Carries one finger of an air gripper; 800 a year. Datum: inner face X 0, on the piston line, Z up, front toward -Y. Sizes in mm.
- Own shafts: 12.67 diameter, ends at X 12, M6 tapped, at (Y, Z) 15.35, 22 and -15.35, -22. The first has teeth; a 2.5 x 8 dowel at Y 20.75, Z 22, from X 9 to 17, sets its angle.
- The other jaw's shafts reach in to X 27 at -15.35, 22 and 15.35, -22. They must not touch.
- Piston rod: 9.95, end at X 12, M5 tapped, not to be guided.
- A bumper, 18 x 2, meets a stop at X -1.
- Finger on the outer end: M6 at Y ±19, Z ±7; 5 mm dowels at Z ±22. It presses 440 N at Z 135.
- Sensor target on the front: M2.5 at X 3.2 and 9.5, Z -28.
- A fixed plate lies at Z -32.

The finger loads the jaw with 440 N x 135 mm = 59 N m, all of which goes into two shaft ends. Each sits 12 mm deep in a close bore and is pulled onto the floor by an M6 screw from outside. Both seats are cut from the inner face in one set-up, so they match the guides' spacing.

At 30.5 mm thick, the jaw hides the other jaw's shafts with 3.5 mm to spare and leaves 12 mm of metal under the screw heads. Those shafts pass in 13.5 mm holes. The rod has 0.2 mm of play a side and finds its own line before its screw is tightened.

Milled 6061-T6 keeps the moving mass low; it is anodised against wear. The underside clears the plate by 1.5 mm. The dowel's hole just cuts the shaft seat's wall, so it must be drilled with care, and it holds the dowel in solid metal for the last 5 mm.

The model, in build123d:

```python
"""Jaw. The inner face lies at x = 0, with the origin on the piston line."""

from build123d import *

PITCH = {2.5: 0.45, 3: 0.5, 5: 0.8, 6: 1, 10: 1.5}
CLEARANCE = {2.5: 2.9, 3: 3.4, 5: 5.5, 6: 6.6, 10: 11}
COUNTERBORE = {5: 9, 6: 11, 10: 18}
DRILL_POINT = 0.3  # height of a 118 degree point per diameter
LEAD_IN = 0.5
BODY_W = 57
BODY_H = 67
BODY_UNDER = 32
IDLER_MODULE = 1
IDLER_TEETH = 20
IDLER_R = IDLER_MODULE * IDLER_TEETH / 2
GUIDE_D = 12.7
SHAFT_PITCH_LINE = GUIDE_D / 2 - IDLER_MODULE
SHAFT_Y, SHAFT_Z = IDLER_R + SHAFT_PITCH_LINE, 22
SHAFT_SCREW_D = 6  # holds a shaft's end on its seat against the moment of long fingers
CLOCK_R = 5.4
CLOCK_DEPTH = 5
CLOCK_SEAT_D = 2.48
ROD_PASS_D = 10.4  # only the shafts guide a jaw, and its rod finds its own line before the screw is tightened
BUMPER_SEAT_D = 17.5
JAW_X, JAW_T, JAW_LIFT = 56, 30.5, 1.5
JAW_SEAT = 12
JAW_SCREW_SINK = 6.5
JAW_PASS_D = 13.5
JAW_BUMPER_SINK = 1
JAW_SHAFTS = [(SHAFT_Y, SHAFT_Z), (-SHAFT_Y, -SHAFT_Z)]
JAW_PASSES = [(-SHAFT_Y, SHAFT_Z), (SHAFT_Y, -SHAFT_Z)]
JAW_CLOCK = (SHAFT_Y + CLOCK_R, SHAFT_Z)
FINGER_SCREWS = [(y, z) for y in (-19, 19) for z in (-7, 7)]  # M6 for the fingers
FINGER_DOWELS = [(0, -SHAFT_Z), (0, SHAFT_Z)]  # 5 H7 for the fingers
FINGER_THREAD, FINGER_DOWEL_D, FINGER_DOWEL_DEPTH = 12, 5, 8
TARGET_SCREWS, TARGET_SCREW_Z, TARGET_THREAD = (59.2, 65.5), -28, 4.8
HANGING = (Align.CENTER, Align.CENTER, Align.MAX)
OUTWARD = {"+X": (1, 0, 0), "-X": (-1, 0, 0), "+Y": (0, 1, 0), "-Y": (0, -1, 0), "+Z": (0, 0, 1), "-Z": (0, 0, -1)}


def spots(side, level, points):
    """Places on the face that looks toward side, at that level; points are in the other two axes, in the order x, y, z."""
    k = "XYZ".index(side[1])
    return [Plane(origin=(*p[:k], level, *p[k:]), z_dir=OUTWARD[side]).location for p in points]


def bore(places, d, depth, lead=0):
    """Flat-bottomed holes, with a chamfer at the mouth."""
    with Locations(*places):
        Cylinder(d / 2, depth, align=HANGING, mode=Mode.SUBTRACT)
        if lead:
            Cone(d / 2, d / 2 + lead, lead, align=HANGING, mode=Mode.SUBTRACT)


def drilled(places, d, depth, lead=0):
    """Blind holes that end in the drill's point."""
    bore(places, d, depth, lead)
    with Locations(*[place * Pos(0, 0, -depth) for place in places]):
        Cone(0, d / 2, DRILL_POINT * d, align=HANGING, mode=Mode.SUBTRACT)


def core_depth(d, thread, pitch=None):
    return thread + 1.75 * (pitch or PITCH[d])


def tapped(places, d, thread):
    """Blind threads over their core holes."""
    drilled(places, d - PITCH[d], core_depth(d, thread))
    bore(places, d, thread)


def counterbored(places, d, sink, through, lead=0):
    bore(places, CLEARANCE[d], through)
    bore(places, COUNTERBORE[d], sink, lead)


with BuildPart() as jaw:
    with Locations((0, 0, JAW_LIFT - BODY_UNDER)):
        Box(JAW_T, BODY_W, BODY_H - JAW_LIFT, align=(Align.MIN, Align.CENTER, Align.MIN))
    bore(spots("-X", 0, JAW_SHAFTS), GUIDE_D, JAW_SEAT, LEAD_IN)
    bore(spots("-X", 0, JAW_PASSES), JAW_PASS_D, JAW_T)
    bore(spots("-X", 0, [(0, 0)]), BUMPER_SEAT_D, JAW_BUMPER_SINK)
    bore(spots("-X", JAW_BUMPER_SINK, [(0, 0)]), ROD_PASS_D, JAW_SEAT - JAW_BUMPER_SINK, LEAD_IN)
    bore(spots("-X", 0, [JAW_CLOCK]), CLOCK_SEAT_D, JAW_SEAT + CLOCK_DEPTH)
    counterbored(spots("+X", JAW_T, JAW_SHAFTS), SHAFT_SCREW_D, JAW_SCREW_SINK, JAW_T)
    counterbored(spots("+X", JAW_T, [(0, 0)]), 5, JAW_SCREW_SINK, JAW_T)
    tapped(spots("+X", JAW_T, FINGER_SCREWS), 6, FINGER_THREAD)
    drilled(spots("+X", JAW_T, FINGER_DOWELS), FINGER_DOWEL_D, FINGER_DOWEL_DEPTH, 0.3)
    tapped(spots("-Y", -BODY_W / 2, [(x - JAW_X, TARGET_SCREW_Z) for x in TARGET_SCREWS]), 2.5, TARGET_THREAD)

result = jaw.part
```
